- Upper half of the housing round a robot vacuum's left wheel arm. x outward from the robot's middle, y forward and z up from the wheel's axle; mm.
- Lower half: meets it at z 0; inside x 103.3 to 139.2, y -71 to 35.2; walls 2.6. Its rear outer corner is cut back by 6.5 in x and 10 in y, to clear the robot's shell.
- Arm: pivots at y -54.5, z 0 on journals of 28 (inner wall) and 8 (outer wall). Its case, x 122 to 138.4, tops out at z 16.3 above the axle. It must stop there and after dropping 24°.
- Wheel: 65 across, x 105 to 121.
- Arm's lug: x 126.5 to 130, front face 3 ahead of the pivot, up to z 33.2. A spring runs forward from it at z 30 and hooks on here at y 31 with 16 N.
- Microswitch on z 18.9: holes at x 135.35 and 141.85, y -34.9. A finger beside the lug, out to x 135.8, works it.
- Fixing points: (110, 42.5), (116, -78.5), (96, -28) to the chassis; (146, 6), (96.5, -12) to the lower half.
- Deck above: z 42.5.
- 100,000 yearly.

One ABS moulding can do the work of bearing cap, both stops, spring anchor and switch bracket. It opens downward, and both pivot bores are split at z 0, so the arm is simply laid in and covered.

The ceiling lies at z 16.3 and is the upper stop. The lug passes through a slot in the roof, whose top is at z 18.9. At 24° the lug's front face reaches 3/cos 24° + 18.9 × tan 24° = 11.7 mm ahead of the pivot, so the slot ends there and stops the drop. The slot is wide enough for the switch's finger too.

Over the wheel the roof rises in an arch with 1.7 mm of clearance. The spring hooks into a notched post, 3 × 9 mm at its top. Its pull acts 11 mm above the roof: 16 × 11/(3 × 9²/6) = 4 MPa. A peg and one screw boss hold the switch.

CAD program (FreeCAD, mm):

```python
"""Left hood. The origin is on the floor under the robot's middle, x to the right, y forward, z up:
the wheel's axle is at y -12, z 32.5, and this hood lies at negative x. The cradle is the lower half."""

import math
import FreeCAD as App
import Part
from FreeCAD import Vector

FINE = 0.6  # draft of the walls, the post with its notch, and the screw boss
BIG = dict(pilot=2.3, deep=10, clear=3.2, boss=6.4, head=5.5)  # 2.9 thread-forming screw
SMALL = dict(pilot=1.75, deep=11.5, clear=2.5, boss=4.8, head=4.2)  # 2.2 thread-forming screw
TINY = dict(pilot=1.55, deep=7.4, boss=4.4)  # 2 mm thread-forming screw
TOP_Z = 80
WHEEL_D = 65
AXLE_Y = -12
AXLE_Z = WHEEL_D / 2
WHEEL_STAGES = [(0.5, 12, 30), (0.5, 12, 36), (0.6, 12, 40), (0.8, 12, 29)]  # module, pinion, wheel: 60 to 1
ARM = sum(m * (a + b) / 2 for m, a, b in WHEEL_STAGES)
PIVOT_Y = AXLE_Y - ARM
ARM_DROP = 24  # degrees
CASE_X = 122
CASE_SPLIT = 8
CASE_R = (15.2, 16.3)
JOURNAL_D, TRUNNION_D = 28, 8  # the arm's inner and outer pivot
COVER_X, COVER_Y, COVER_WALL = (103.3, 139.2), (AXLE_Y - 71, AXLE_Y + 35.2), 2.6  # inside of cradle and hood
COVER_CORNER = (5.2, 8)  # their rear outer corner is cut back to follow the shell
HOOD_Z = AXLE_Z + CASE_R[1]  # its ceiling is the arm's upper stop
COVER_FEET = [(110, AXLE_Y + 42.5), (116, AXLE_Y - 78.5), (96, AXLE_Y - 28)]
COVER_EARS = [(146, AXLE_Y + 6), (96.5, AXLE_Y - 12)]
LUG_R = 30
LUG_T = 3.5
SPRING_LONG = 86
SPRING_NECK = 4
LIFT_SWITCH, FINGER_T = (138.6, PIVOT_Y + 19.6), 5.8


def tan(degrees):
    return math.tan(math.radians(degrees))


def polar(r, degrees, at, z):
    return Vector(at[0] + r * math.cos(math.radians(degrees)), at[1] + r * math.sin(math.radians(degrees)), z)


def span(x0, x1, y0, y1, grow, z):
    x0, x1, y0, y1 = x0 - grow, x1 + grow, y0 - grow, y1 + grow
    return Part.makePolygon([Vector(x0, y0, z), Vector(x1, y0, z), Vector(x1, y1, z), Vector(x0, y1, z), Vector(x0, y0, z)])


def hull(circles, grow, z):
    """The band round circles (x, y, r) that are listed anticlockwise."""
    pairs = list(zip(circles, circles[1:] + circles[:1]))
    normals = [math.degrees(math.atan2(b[1] - a[1], b[0] - a[0]) - math.acos((a[2] - b[2]) / math.dist(a[:2], b[:2]))) for a, b in pairs]
    edges = []
    for (a, b), here, after in zip(pairs, normals, normals[1:] + normals[:1]):
        edges.append(Part.makeLine(polar(a[2] + grow, here, a, z), polar(b[2] + grow, here, b, z)))
        edges.append(Part.makeCircle(b[2] + grow, Vector(b[0], b[1], z), Vector(0, 0, 1), here, here + (after - here) % 360))
    return Part.Wire(edges)


def drafted(plan, z0, z1, draft=FINE, grow=0):
    """The plan at level z0, drawn to z1 with its sides leaning in by the draft."""
    lean = abs(z1 - z0) * tan(draft)
    return Part.makeLoft([plan(grow, z0), plan(grow - lean, z1)], True, True)


def arch(r, y, x0, x1):
    """The upper half of a cylinder along x, at the axle's height."""
    left, top, right = Vector(x0, y - r, AXLE_Z), Vector(x0, y, AXLE_Z + r), Vector(x0, y + r, AXLE_Z)
    outline = Part.Wire([Part.Arc(right, top, left).toShape(), Part.makeLine(left, right)])
    return Part.Face(outline).extrude(Vector(x1 - x0, 0, 0))


def holes(d, places):
    return [Part.makeCylinder(d / 2, COVER_WALL, Vector(x, y, AXLE_Z)) for x, y in places]


def pilot(x, y, mouth, screw):
    """Cored hole for a thread-forming screw, with a lead-in; it has its size half-way down."""
    r, deep = screw["pilot"] / 2, screw["deep"]
    lean = deep / 2 * tan(FINE)
    return [Part.makeCone(r - lean, r + lean, deep - 0.4, Vector(x, y, mouth - deep)),
            Part.makeCone(r + lean, r + 0.35, 0.4, Vector(x, y, mouth - 0.4))]


def boss(x, y, foot, top, screw):
    r = screw["boss"] / 2
    return Part.makeCone(r + (top - foot) * tan(FINE), r, top - foot, Vector(x, y, foot))


def rim(part, level):
    """The edges that lie at a level."""
    return [e for e in part.Edges if all(abs(v.Z - level) < 1e-4 for v in e.Vertexes)]


SWITCH_PITCH = 6.5
SWITCH_PEG = 1.9


def cover_plan(grow, z):
    r = 2.8
    (inner, outer), (rear, front) = [(low + r, high - r) for low, high in (COVER_X, COVER_Y)]
    return hull([(inner, rear, r), (outer - COVER_CORNER[0], rear, r), (outer, rear + COVER_CORNER[1], r), (outer, front, r), (inner, front, r)], grow, z)


def cover_lugs():
    """Feet and ears, each tied to the nearest wall."""
    up = Vector(0, 0, COVER_WALL)
    inside = Part.Face(cover_plan(COVER_WALL / 2, AXLE_Z)).extrude(up)
    lugs = []
    for x, y in COVER_FEET + COVER_EARS:
        root = min(max(x, COVER_X[0]), COVER_X[1]), min(max(y, COVER_Y[0]), COVER_Y[1])
        outline = hull([(x, y, 4 if (x, y) in COVER_FEET else 3.2), (*root, 4.5)], 0, AXLE_Z)
        lugs.append(Part.Face(outline).extrude(up).cut(inside))
    return lugs


def pivot_bores():
    return [arch((JOURNAL_D + 0.3) / 2, PIVOT_Y, COVER_X[0] - COVER_WALL - 0.1, COVER_X[0] + 0.5),
            arch((TRUNNION_D + 0.3) / 2, PIVOT_Y, COVER_X[1] - 0.5, COVER_X[1] + COVER_WALL + 0.1)]


LUG_X = CASE_X + CASE_SPLIT - LUG_T / 2
HOOD_TOP = HOOD_Z + COVER_WALL
LUG_STOP = PIVOT_Y + 3 / math.cos(math.radians(ARM_DROP)) + (HOOD_TOP - AXLE_Z) * tan(ARM_DROP)
POST_Y = PIVOT_Y + SPRING_LONG - SPRING_NECK


def hood_body(wall):
    r = COVER_WALL / 2 + wall
    dome = arch((WHEEL_D + 3.4) / 2 + wall, AXLE_Y, COVER_X[0] - 5, CASE_X + 5)
    sides = drafted(lambda grow, z: span(COVER_X[0] + 0.1, CASE_X + 0.1, COVER_Y[0], COVER_Y[1] + 10, grow, z), AXLE_Z, TOP_Z, grow=wall)
    dome = dome.common(sides)
    dome = dome.makeFillet(r, [e for e in dome.Edges if not isinstance(e.Curve, Part.Line)])
    cover = drafted(cover_plan, AXLE_Z, HOOD_Z + wall, grow=wall)
    cover = cover.makeFillet(r, rim(cover, HOOD_Z + wall))
    return dome.fuse(cover).removeSplitter()


def make_right_hood():
    hood = hood_body(COVER_WALL).cut(hood_body(0))
    hood = hood.fuse(cover_lugs()).removeSplitter()
    hood = hood.cut(holes(BIG["clear"], COVER_FEET) + holes(SMALL["clear"], COVER_EARS))
    hood = hood.cut(pivot_bores())

    x0, x1 = LUG_X - LUG_T / 2 - 0.6, CASE_X + CASE_SPLIT + FINGER_T + 0.7
    y0 = PIVOT_Y - 8.5
    hood = hood.cut(Part.makeBox(x1 - x0, LUG_STOP - y0, COVER_WALL, Vector(x0, y0, HOOD_Z)))  # its front end is the arm's lower stop

    post_top = AXLE_Z + LUG_R + 3
    post = drafted(lambda grow, z: span(LUG_X - 1.5, LUG_X + 1.5, POST_Y, POST_Y + 9, grow, z), post_top, HOOD_Z + 1, -FINE)  # post for the spring's hook
    notch = drafted(lambda grow, z: span(LUG_X - 2.5, LUG_X + 2.5, POST_Y + 2.6, POST_Y + 4.2, grow, z), AXLE_Z + LUG_R - 0.5, post_top, -FINE)
    hood = hood.fuse(post.cut(notch))

    x, y = LIFT_SWITCH
    peg = Part.makeCylinder(SWITCH_PEG / 2, 5, Vector(x - SWITCH_PITCH / 2, y, HOOD_TOP))
    hood = hood.fuse([peg, boss(x + SWITCH_PITCH / 2, y, AXLE_Z, HOOD_TOP, TINY)]).removeSplitter()
    hood = hood.cut(pilot(x + SWITCH_PITCH / 2, y, HOOD_TOP, TINY))
    return hood.removeSplitter()


def make_left_hood():
    return make_right_hood().mirror(Vector(0, 0, 0), Vector(1, 0, 0))


result = make_left_hood()
Part.show(result)
```
